- Middle layer of a robot boat's float, between a 40 mm layer below and a 25 mm layer above. It is reserve lift: at least 0.5 kg each.
- Datum: x outboard from the gate's upright pivot; y aft, with the pivot at y = -13. Sizes in mm.
- The layers run from y 6 to 450. The channel wall is at x = -43 and the lower layer's outer side at x = 35.
- A ship slides along the channel wall and must be led in at the bow.
- The gate's heel turns about the pivot and reaches 32.4 from it.
- A wheel with its axle screw fills x -25 to 3.5, y 329 to 419, and enters from the channel.
- Two straps, 3.6 x 1.2, go round the float at y 113 and 298.
- One float has a 9.3 diameter water probe at (26, 81).
- Two a year, one for each side.

The layer gives lift by volume alone, so it is solid foam board, routed right through its 20 mm thickness. It can't flood. After all cuts about 28,000 mm² is left, or 0.56 kg of lift.

The cuts follow what moves past. A scallop of 35 mm radius about the pivot leaves the gate's heel 2.6 mm. The wheel well runs from y 322 to 426 and out to x = 6, which gives the tyre about 7 mm at each end and the axle screw 2.5 mm. It stays open to the channel, so the wheel goes in from that side.

At the bow the inner side tapers by 25 mm over 70 mm, about 20 degrees, and leads a ship in without a square shoulder. Each strap lies in a groove 1.5 mm deep, flush with the channel wall.

Both faces are flat and every cut goes straight through, so the same piece, turned over, serves the other side. The 9.5 mm probe hole is cut in both, though only one uses it.

The model, in FreeCAD:

```python
"""Middle foam."""

import FreeCAD as App
import Part
from FreeCAD import Vector

INNER = -43
OUTER = 35
BOW_Y = 6
STERN_Y = 450
MID_T = 20
SCALLOP_R = 35  # room for the heel of the gate
FUNNEL_END_Y = 76
FUNNEL_W = 25
WELL_X, WELL_Y, WELL_L, FOAM_R = 6, 322, 104, 6  # wheel well, open to the channel
PROBE_X = 26
PROBE_Y = 81
PROBE_D = 9.5
TIE_YS = (113, 298)
TIE_GROOVE = 1.5  # the ties lie flush in the channel's walls
PONTOON_W = OUTER - INNER
GATE_Y = -13


def block(x, y, z):
    """A block between two values along each axis."""
    return Part.makeBox(x[1] - x[0], y[1] - y[0], z[1] - z[0], Vector(x[0], y[0], z[0]))


def rod(d, at, way, length):
    """A round boss, or a hole, from a point along a direction."""
    return Part.makeCylinder(d / 2, length, Vector(*at), way)


Z = Vector(0, 0, 1)


def channel_side(bow_y, taper, thickness):
    """What a layer loses toward the channel: the wheel well, the taper of the bow and a groove for each tie."""
    well = block((WELL_X - PONTOON_W, WELL_X), (WELL_Y, WELL_Y + WELL_L), (0, thickness))
    upright = [e for e in well.Edges if e.BoundBox.ZLength > thickness / 2]
    well = well.makeFillet(FOAM_R, upright)
    outline = Part.makePolygon([
        Vector(INNER, bow_y, 0),
        Vector(INNER + taper, bow_y, 0),
        Vector(INNER, FUNNEL_END_Y, 0),
        Vector(INNER, bow_y, 0),
    ])
    funnel = Part.Face(outline).extrude(Vector(0, 0, thickness))
    ties = [rod(2 * FOAM_R, (INNER + TIE_GROOVE - FOAM_R, y, 0), Z, thickness) for y in TIE_YS]
    return [well, funnel] + ties


def make_middle_foam():
    layer = block((INNER, OUTER), (BOW_Y, STERN_Y), (0, MID_T))
    cuts = channel_side(BOW_Y, FUNNEL_W, MID_T)
    cuts.append(rod(2 * SCALLOP_R, (0, GATE_Y, 0), Z, MID_T))
    cuts.append(rod(PROBE_D, (PROBE_X, PROBE_Y, 0), Z, MID_T))
    for cut in cuts:
        layer = layer.cut(cut)
    return layer.removeSplitter()


result = make_middle_foam()
Part.show(result)
```
